This part carries a mains milling motor's stator, rear bearing, brushes and switch gear. x runs along the spindle from the mounting collar's face; angles run from +y to +z.

- x 49: flange toes in a 60 mm register; 3.5 mm screws at radius 33, at 30, 150 and 270°; air guide 63.7 mm across.
- Stator: 60 mm round with flats, 50 mm across in y and 58 mm across in line with the front screws; x 62 to 129, screws at z ±23.2. The rotor clears it by 0.35 mm.
- Rear bearing's rubber cup: 24.4 mm fitted, x 158.8 to 170.2. The shaft ends at 173 and carries a 12 mm magnet ring on its last 3 mm.
- Brush guides: face x 141.5, screws at y ±6.5, z ±26.5.
- Thumb slider at −y, x 65 to 96.5 when on, 5 mm travel, latching; its rod is 11 x 3 mm.
- Controller carrier: face x 173.5, screws at y ±17.2, z −2.
- Rear cup: 62.6 mm mouth from x 136.

Cooling air passes lengthwise. Motor torque is 0.4 N m. Double insulated. 20,000 a year.

The 0.35 mm rotor clearance governs: stator and rear bearing must share one axis. I injection mould the housing in flame-retardant PA6-GF30 and let a single core form both seats, so no joint comes between them.

The barrel has a 2.5 mm wall. Four ribs and a shoulder at x 129 locate the stator and leave air channels between them. A bulkhead behind it holds the brush guides and has windows for the air. From there two legs carry the bearing's boss, which keeps the way to the commutator open for the brushes. The boss is closed behind the shaft with 2 mm of plastic, as the second insulation asks.

Screw lobes stand out only where the three front screws need depth. The slider gets a raised bezel, and its tooth a recess 1.3 mm deep. At the rear, two skirt shells enter the cup and take its side loads; four small crush ribs remove the play. Side slides form the outside.

The model, in build123d:

```python
"""Motor housing."""

from math import cos, radians, sin, tan
from build123d import *

CUT, KEEP = Mode.SUBTRACT, Mode.INTERSECT
DRAFT, WALL = 0.6, 2.5
SLOPE = tan(radians(DRAFT))
REAR_BEARING = (8, 12.5, 22, 7)
REGISTER_R = 30
TOE = 2
BODY_R = 33.5
JOINT = 49
SEAM = 136
LOBES, SCREW_R, LOBE_R, LOBE_FULL, LOBE_END = (30, 150, 270), 33, 5, 56, 72
BORE_R, NECK_R, SPIGOT_R, BULKHEAD, PILOT_DEEP = 31, 28.6, 31.1, 141.5, 18
WINDOW_Y, WINDOW_Z, WINDOW_D = 17.5, 14, 11
BRIDGE_R, BRIDGE_END, POST_Y, POST_Z, TAIL_HOLE = 14.6, 173.5, 17.2, -2, 14
SKIRT_R, SKIRT_END, SKIRT_GAP, CUP_MOUTH, CUP_FIT = 29.1, 168, 25, SPIGOT_R + 0.2, 0.04
CREEPAGE, BARRIER = 8, 2
STACK_X, STACK_L, HEAD_L = 62, 67, 7
STACK_END = STACK_X + STACK_L
STATOR_R = 30
TIE_Z = 23.2
SHAFT_END = 173
GUIDE_R = 32
GUIDE_LIP = 1.2
COMM_X = STACK_END + HEAD_L
COMM_L = 16
REAR_X, WAVE_H, SHIM_T, RUBBER = COMM_X + COMM_L + CREEPAGE, 1.5, 0.5, 1.2
WAVE_X = REAR_X + REAR_BEARING[3]
CUP_FLOOR = WAVE_X + WAVE_H + SHIM_T
CAP_END = SHAFT_END + 1 + BARRIER
EAR_R = (24.3, 28.7)
EAR_Y = 6.5
EAR_Z = sum(EAR_R) / 2
ARBOR, ARBOR_D, PEG_D = Vector(13.6, 21.3), 4.3, 2
FEED_WIRE = 0.7
FEED_R = 2.75
FEED_LEG = 6.5
SLIDER_X, SLIDER_END, SLIDER_W, BEZEL_X, BEZEL_END, BEZEL_W, FLOOR, RIM = 65, 96.5, 19, 60.5, 103, 26, 33.1, 34.4
OVERTRAVEL = 1
CATCH_X = 70
CATCH = 1.2
NOSE_ROOM = 0.7  # the pocket's end takes the thumb's push before the rod meets its own stop
SLOT_X = 81.5
SLOT_END = 93.1
SLOT_W = 6.8
ROD_R = 25.3
ROD_T = 3
ROD_W = 11
ROD_X = 78


def turned(*points):
    """The solid of revolution about X with this outline of (x, radius)."""
    with BuildPart() as solid:
        with BuildSketch():
            Polygon(*points, align=None)
        revolve(axis=Axis.X)
    return solid.part


def ring(x, length, d, bore=0):
    return turned((x, bore / 2), (x + length, bore / 2), (x + length, d / 2), (x, d / 2))


def block(xs, ys, zs):
    return Solid.make_box(xs[1] - xs[0], ys[1] - ys[0], zs[1] - zs[0], Plane((xs[0], ys[0], zs[0])))


def across(x):
    """Sketch plane square to the spindle, in (y, z)."""
    return Plane.YZ.offset(x)


def side(height):
    """Sketch plane on the slider's side, in (x, z)."""
    return Plane.XZ.offset(height)


def outward(angle):
    return Vector(0, cos(radians(angle)), sin(radians(angle)))


def radial(angle, x=0, height=0):
    return Plane(Vector(x, 0, 0) + outward(angle) * height, x_dir=(1, 0, 0), z_dir=outward(angle))


def d_shape(x0, x1, width):
    with BuildSketch() as shape:
        with Locations((x0 + width / 2, 0)):
            Circle(width / 2)
            Rectangle(x1 - x0 - width / 2, width, align=(Align.MIN, Align.CENTER))
    return shape.sketch


def three_flats(radius, flat):
    """A circle with a flat under each screw lobe."""
    with BuildSketch() as shape:
        Circle(radius)
        RegularPolygon(flat, 3, major_radius=False, rotation=90, mode=KEEP)
    return shape.sketch


def housing_room():
    shoulder, floor = SEAM - WALL, BULKHEAD - WALL
    with BuildPart() as room:
        with BuildSketch(across(JOINT)):
            add(three_flats(GUIDE_R, REGISTER_R))
        extrude(amount=GUIDE_LIP)
        with BuildSketch(across(JOINT + TOE)) as bore:
            add(three_flats(BORE_R, REGISTER_R))
        extrude(amount=-TOE)
        extrude(bore.sketch, amount=shoulder - JOINT - TOE, taper=DRAFT)
        add(turned((shoulder, 0), (shoulder, NECK_R), (floor, NECK_R - 0.1), (floor, 0)))
        with BuildSketch(across(BULKHEAD)), Locations((-ROD_R - ROD_T / 2, 0)):  # window for the rod
            Rectangle(ROD_T + 0.3, ROD_W + 0.3)
        extrude(amount=shoulder - BULKHEAD, taper=-DRAFT)
    return room.part


def bridge_room():
    """Room for the commutator, the rubber cup's seat with its lead-in, and a blind hole for the magnet."""
    seat, floor = REAR_BEARING[2] / 2 + RUBBER, CUP_FLOOR + RUBBER
    with BuildPart() as room:
        for x, y, z in (SEAM, BRIDGE_R + 0.3, BRIDGE_R + 1.8), (REAR_X, BRIDGE_R - 0.2, BRIDGE_R - 0.1):  # more draft where it is open between the legs
            with BuildSketch(across(x)):
                Ellipse(y, z)
        loft()
        add(turned((REAR_X, 0), (REAR_X, seat + 0.5), (REAR_X + 1, seat), (floor, seat - 0.1),
                   (floor, TAIL_HOLE / 2 + 0.1), (CAP_END - BARRIER, TAIL_HOLE / 2), (CAP_END - BARRIER, 0)))
    return room.part


def stator_room():
    """Lead-in, seat and shoulder for the stator."""
    return turned((JOINT, 0), (JOINT, STATOR_R + 0.6), (STACK_END - 16, STATOR_R), (STACK_END, STATOR_R),
                  (STACK_END, STATOR_R - 2.2), (BULKHEAD, STATOR_R - 2.5), (BULKHEAD, 0))


def rib(angle, start, crest, offset=0):
    """A rib along the housing's bore, with a level crest and drafted flanks."""
    length = BULKHEAD - WALL - start
    with BuildPart() as part:
        with BuildSketch(radial(angle, start + length / 2, crest)):
            with Locations((0, offset)):
                Trapezoid(1 + 2 * SLOPE * length, length, 90 - DRAFT, rotation=90)
        extrude(amount=BORE_R - crest)
        add(ring(start, length, 2 * BORE_R), mode=KEEP)
    return part.part


floor, boss, cap = BULKHEAD - WALL, REAR_BEARING[2] / 2 + RUBBER + BARRIER, TAIL_HOLE / 2 + BARRIER
posts = Locations((POST_Y, POST_Z), (-POST_Y, POST_Z))
with BuildPart() as lobe:
    with BuildSketch():
        with Locations((LOBE_FULL, 0)):
            Ellipse(LOBE_END - LOBE_FULL, LOBE_R)
            Rectangle(LOBE_END, 2 * LOBE_R, align=Align.MIN, mode=KEEP)
            Rectangle(LOBE_FULL - JOINT, LOBE_R, align=(Align.MAX, Align.MIN))
    revolve(axis=Axis.X)
with BuildPart() as bridge:  # two legs carry the rear bearing in a boss that is shut toward the controller
    with BuildSketch(across(BULKHEAD)):
        Circle(BRIDGE_R + WALL)
        Rectangle(2 * BODY_R, 18, mode=KEEP)
    extrude(amount=REAR_X + WALL - BULKHEAD, taper=DRAFT)
    add(turned((REAR_X, 0), (REAR_X, boss + 0.15), (BRIDGE_END, boss), (BRIDGE_END, cap + 0.1), (CAP_END, cap), (CAP_END, 0)))
    with BuildSketch(across(BRIDGE_END)), Locations((0, POST_Z)):  # posts for the carrier
        SlotCenterToCenter(2 * POST_Y, 6)
    extrude(amount=BULKHEAD - BRIDGE_END, taper=-DRAFT)
with BuildPart() as skirt:  # two shells that take side loads off the cup's screw
    add(turned((BULKHEAD, SKIRT_R), (BULKHEAD, SPIGOT_R - 0.1), (SKIRT_END, SPIGOT_R - 0.4), (SKIRT_END, SKIRT_R + 0.3)))
    with BuildSketch(across(BULKHEAD)):
        Rectangle(SKIRT_GAP, 2 * BODY_R)
    extrude(amount=SKIRT_END - BULKHEAD, taper=-1, mode=CUT)
    for x, size in (BULKHEAD, (2.7, 2)), (SKIRT_END, (2.4, 1.5)):  # shelf under the rod
        with BuildSketch(across(x)):
            with Locations((-SKIRT_R - 0.4, -ROD_W / 2 - 0.1)):
                Rectangle(*size, align=(Align.MIN, Align.MAX))
    loft()
with BuildPart() as crush_ribs:  # take up the cup's play
    crest = CUP_MOUTH + CUP_FIT / 2
    add(turned((SEAM, REGISTER_R), (SEAM, crest), (SKIRT_END, crest - (SKIRT_END - SEAM) * SLOPE), (SKIRT_END, REGISTER_R)))
    with BuildSketch(across(SEAM)):
        with PolarLocations(SPIGOT_R, 4, 45):
            Rectangle(6, 1.6)
    extrude(amount=SKIRT_END - SEAM, taper=DRAFT, mode=KEEP)
with BuildPart() as housing:
    add(turned((JOINT, 0), (JOINT, BODY_R - 0.4), (JOINT + 0.4, BODY_R), (SEAM - 0.4, BODY_R), (SEAM, BODY_R - 0.4),
               (SEAM, SPIGOT_R), (BULKHEAD, SPIGOT_R - 0.1), (BULKHEAD, 0)))
    add([Rot(angle + 180, 0, 0) * Pos(0, -SCREW_R, 0) * lobe.part for angle in LOBES])
    with BuildSketch(side(BORE_R - 0.5)):
        add(d_shape(BEZEL_X, BEZEL_END + 1, BEZEL_W))
    extrude(amount=RIM - BORE_R + 0.5, taper=25)
    with BuildSketch(side(FLOOR)):
        add(d_shape(SLIDER_X - NOSE_ROOM, BEZEL_END + 0.5, SLIDER_W + 0.6))
    extrude(amount=2, mode=CUT)
    with BuildSketch(side(FLOOR)), Locations((SLIDER_END + 3.5, 0)):  # index that the slider uncovers at ON
        Rectangle(1, 4)
    extrude(amount=-0.3, mode=CUT)
    add(housing_room(), mode=CUT)
    add([rib(angle, STACK_X - 2, STATOR_R - 3) - stator_room() for angle in (55, 125, 235, 305)])  # stator seats
    add([rib(180, ROD_X - 2, ROD_R + ROD_T + 0.15, s * (ROD_W / 2 - 0.7)) for s in (-1, 1)])  # rod rails
    with BuildSketch(across(STACK_END)):  # bosses for the stator's screws
        with PolarLocations(TIE_Z, 2, 90):
            Circle(3.2)
            Rectangle(BORE_R - TIE_Z, 2.4, align=(Align.MIN, Align.CENTER))
    extrude(amount=floor - STACK_END, taper=-DRAFT)
    with BuildSketch(across(floor)):  # bosses for the brush guides
        with GridLocations(2 * EAR_Y, 2 * EAR_Z, 2, 2):
            Circle(2.4)
    extrude(amount=-4, taper=DRAFT)
    peg = ARBOR - (FEED_R + (FEED_WIRE + PEG_D) / 2, FEED_LEG - PEG_D)
    for place, d, height in (ARBOR, ARBOR_D, 8), (peg, PEG_D, 3):  # arbors and stops for the brush springs
        with BuildSketch(across(BULKHEAD)), Locations(place, -place):
            Circle(d / 2)
        extrude(amount=height, taper=DRAFT)
    add([bridge.part, skirt.part, crush_ribs.part])
    add(bridge_room(), mode=CUT)
    with BuildSketch(across(floor)):
        with GridLocations(2 * WINDOW_Y, 2 * WINDOW_Z, 2, 2):
            Circle(WINDOW_D / 2)
    extrude(amount=WALL, mode=CUT)
    for x, depth, d, places in ((JOINT, PILOT_DEEP, 2.9, PolarLocations(SCREW_R, 3, LOBES[0])), (STACK_END, 9.8, 2.4, PolarLocations(TIE_Z, 2, 90)),
                                (BULKHEAD, -7, 1.8, GridLocations(2 * EAR_Y, 2 * EAR_Z, 2, 2)), (BRIDGE_END, -10, 2.4, posts),
                                (floor, PILOT_DEEP, 3, posts)):
        with BuildSketch(across(x)):  # screw pilots and cored posts
            with Locations(*places.local_locations):
                Circle(d / 2)
        extrude(amount=depth, taper=DRAFT, mode=CUT)
    add(block((SLOT_X, SLOT_END), (-RIM, -STATOR_R), (-SLOT_W / 2, SLOT_W / 2)), mode=CUT)
    with BuildSketch(side(FLOOR)):  # catch for the slider's tooth
        with Locations((CATCH_X + 0.1, 0)):
            Rectangle(3.4 + OVERTRAVEL, 8, align=(Align.MAX, Align.CENTER))
    extrude(amount=-CATCH - 0.1, taper=15, mode=CUT)

result = housing.part
```
